Lower shell of the robot's base, 500 a year, fitted from below. Datum: floor under the middle; x to the robot's left, y back, z up, in mm.

- The top shell above starts at z 181; plan 454 x 496, corners 90, sides bowed to a radius of 1600, front to 700, back straight. Outsides must line up.
- Steel bottom plate: underside z 36, M4 threads at (±195, ±98) and (±45, ±215). Screw tips project at (±12, ±216).
- Castors sweep a radius of 55 about (±145, -160) and (±145, 172).
- Drive wheels: 165 diameter, x ±157 to ±203, axle at y 0, z 82.5; they drop 10.
- A scanner needs z 165 to 180 open ahead of y -160.
- Back wall, 40 below z 180: 19 mm buttons at x 80 and -90, 16 mm socket at x 112. 75 below: 19 mm sonars at x ±100, and four M4 contact screws on 70 x 40 at x 0.

Steel stays back the wall against knocks.

This is a large, shallow tub with simple walls. At 500 a year I vacuum form it in ABS, 3 mm thick, and rout the openings; an injection mould of this size would be hard to pay back. The 3 mm is the formed wall on average: the sheet stretches to about 2.1 times its area, so it must start about 6 mm thick.

The walls lean in 3 degrees toward the floor to release from the tool, and an 11 mm radius joins them to the turned-in floor. The floor sits under the steel plate at z 33 to 36 and takes eight M4 screws.

One opening lets the wheels and castors through. It has 57 mm radii round the castors, 2 mm outside their sweep. The wheel openings are 162 mm long and clear a fully dropped tyre by at least 6 mm at each end. The floor meets the tyres only below their axles, so the skirt goes on from below without being forced.

The front rim is cut 15 mm lower for the scanner. Holes in the back wall have 0.3 mm play for the buttons, sonars and socket.

The model, in FreeCAD:

```python
"""Skirt. The program's z 0 is the brief's z 180; x and y are the same."""

import math
import FreeCAD as App
import Part
from FreeCAD import Vector

CLEAR = {3: 3.4, 4: 4.5, 5: 5.5, 6: 6.6, 8: 9}
BASE_W, BASE_L, BASE_CORNER, SIDE_BOW, FRONT_BOW = 454, 496, 90, 1600, 700
SHELL_T = 3
SLIT_H = 15
SLIT_END = -160
SKIRT_H, SKIRT_DRAFT, SKIRT_EDGE = 147, 3, 11
FLOOR_OPENING = (368, 404, 50)
SKIRT_SCREWS = [(x * i, y * j) for x, y in ((195, 98), (45, 215)) for i in (-1, 1) for j in (-1, 1)]
CONTACT_Y, CONTACT_GAP, CONTACT_SCREWS = -75, 40, 70
BUTTON_D, SOCKET_D, PANEL_PLAY = 19, 16, 0.3
POWER_BUTTON, RELEASE_BUTTON, CHARGE_SOCKET = (-80, -40), (90, -40), (-112, -40)
SONAR_AT = (100, -75)
WHEEL_WELL = (153, 206, 162)  # inner x, outer x, length
CASTER_X, CASTER_ROWS, CASTER_ROOM = 145, (-160, 172), 57
STAY_SCREWS = (24, 432)


def sin(angle):
    return math.sin(math.radians(angle))


def cos(angle):
    return math.cos(math.radians(angle))


SKIRT_BACK = App.Placement(
    Vector(0, BASE_L / 2, 0),
    App.Rotation(Vector(-1, 0, 0), Vector(0, sin(SKIRT_DRAFT), cos(SKIRT_DRAFT)),
                 Vector(0, cos(SKIRT_DRAFT), -sin(SKIRT_DRAFT)), "ZXY"))


def corners(size, x=0.0, y=0.0):
    return [(x + i * size[0] / 2, y + j * size[1] / 2) for i in (-1, 1) for j in (-1, 1)]


def both_sides(points):
    return [(s * x, y) for s in (-1, 1) for x, y in points]


def bowed(width, length, corner, side_bow, end_bows, inset=0.0):
    """A rounded rectangle with sides and ends bowed to these radii; an end without a radius is straight."""
    side_centre, ends = Vector(width / 2 - side_bow, 0, 0), []
    for way, bow in zip((-1, 1), end_bows):
        y = length / 2 - corner
        for _ in range(20):
            x = side_centre.x + math.sqrt((side_bow - corner) ** 2 - y * y)
            y = length / 2 - bow + math.sqrt((bow - corner) ** 2 - x * x) if bow else y
        centre = Vector(x, way * y, 0)
        a = (centre - side_centre).normalize()
        b = (centre - Vector(0, way * (length / 2 - bow), 0)).normalize() if bow else Vector(0, way, 0)
        middle = (a + b).normalize()
        ends.append([centre + v * (corner - inset) for v in (a, middle, b)] + [Vector(0, way * (length / 2 - inset), 0)])

    def flip(p):
        return Vector(-p.x, p.y, 0)

    def end(start, tip, stop, bow):
        return Part.Arc(start, tip, stop) if bow else Part.LineSegment(start, stop)

    (a0, middle0, b0, tip0), (a1, middle1, b1, tip1) = ends
    side = Vector(width / 2 - inset, 0, 0)
    curves = [
        end(flip(b0), tip0, b0, end_bows[0]),
        Part.Arc(b0, middle0, a0),
        Part.Arc(a0, side, a1),
        Part.Arc(a1, middle1, b1),
        end(b1, tip1, flip(b1), end_bows[1]),
        Part.Arc(flip(b1), flip(middle1), flip(a1)),
        Part.Arc(flip(a1), flip(side), flip(a0)),
        Part.Arc(flip(a0), flip(middle0), flip(b0)),
    ]
    return Part.Wire([c.toShape() for c in curves])


def holes(points, d, plane, depth):
    """Cylinders that reach depth to each side of the plane."""
    axis = plane.Rotation.multVec(Vector(0, 0, 1))
    return [Part.makeCylinder(d / 2, 2 * depth, plane.multVec(Vector(x, y, -depth)), axis) for x, y in points]


def base_plan(inset=0.0):
    return bowed(BASE_W, BASE_L, BASE_CORNER, SIDE_BOW, (FRONT_BOW, None), inset)


def skirt_skin(inset=0.0):
    """The base plan sunk with draft, its far edge rounded."""
    height = SKIRT_H - inset
    top = inset / cos(SKIRT_DRAFT)
    bottom = top + height * math.tan(math.radians(SKIRT_DRAFT))
    body = Part.makeLoft([base_plan(bottom).translated(Vector(0, 0, -height)), base_plan(top)], True, True)
    return body.makeFillet(SKIRT_EDGE - inset, [e for e in body.Edges if abs(e.CenterOfMass.z + height) < 0.01])


CASTERS = [(s * CASTER_X, y) for s in (-1, 1) for y in CASTER_ROWS]
CONTACT_HOLES = corners((CONTACT_SCREWS, CONTACT_GAP), 0, CONTACT_Y)
FLOOR_HOLES = [(SKIRT_SCREWS, CLEAR[4]), (corners(STAY_SCREWS), CLEAR[6])]  # the second clear the tips of the stays' screws
BACK_HOLES = [(POWER_BUTTON, BUTTON_D + PANEL_PLAY), (RELEASE_BUTTON, BUTTON_D + PANEL_PLAY), (CHARGE_SOCKET, SOCKET_D + PANEL_PLAY),
              *[(p, BUTTON_D + PANEL_PLAY) for p in both_sides([SONAR_AT])], *[(p, CLEAR[4]) for p in CONTACT_HOLES]]


def rounded_box(width, length, radius, height, z):
    box = Part.makeBox(width, length, height, Vector(-width / 2, -length / 2, z))
    return box.makeFillet(radius, [e for e in box.Edges if e.BoundBox.ZLength > height / 2])


def floor_opening():
    opening = rounded_box(*FLOOR_OPENING, SKIRT_EDGE, -SKIRT_H)
    well = rounded_box(2 * WHEEL_WELL[1], WHEEL_WELL[2], 8, SKIRT_EDGE, -SKIRT_H)
    casters = [Part.makeCylinder(CASTER_ROOM, SKIRT_EDGE, Vector(x, y, -SKIRT_H)) for x, y in CASTERS]
    return opening.multiFuse([well, *casters]).removeSplitter()


skirt = skirt_skin().cut(skirt_skin(SHELL_T))
skirt = skirt.cut(floor_opening())
# the scanner's slit
skirt = skirt.cut(Part.makeBox(BASE_L, BASE_L / 2, 2 * SLIT_H, Vector(-BASE_L / 2, SLIT_END - BASE_L / 2, -SLIT_H)))
floor = App.Placement(Vector(0, 0, -SKIRT_H), App.Rotation())
for points, d in FLOOR_HOLES:
    skirt = skirt.cut(holes(points, d, floor, 2 * SHELL_T))
for at, d in BACK_HOLES:
    skirt = skirt.cut(holes([at], d, SKIRT_BACK, 2 * SHELL_T))

result = skirt
Part.show(result)
```
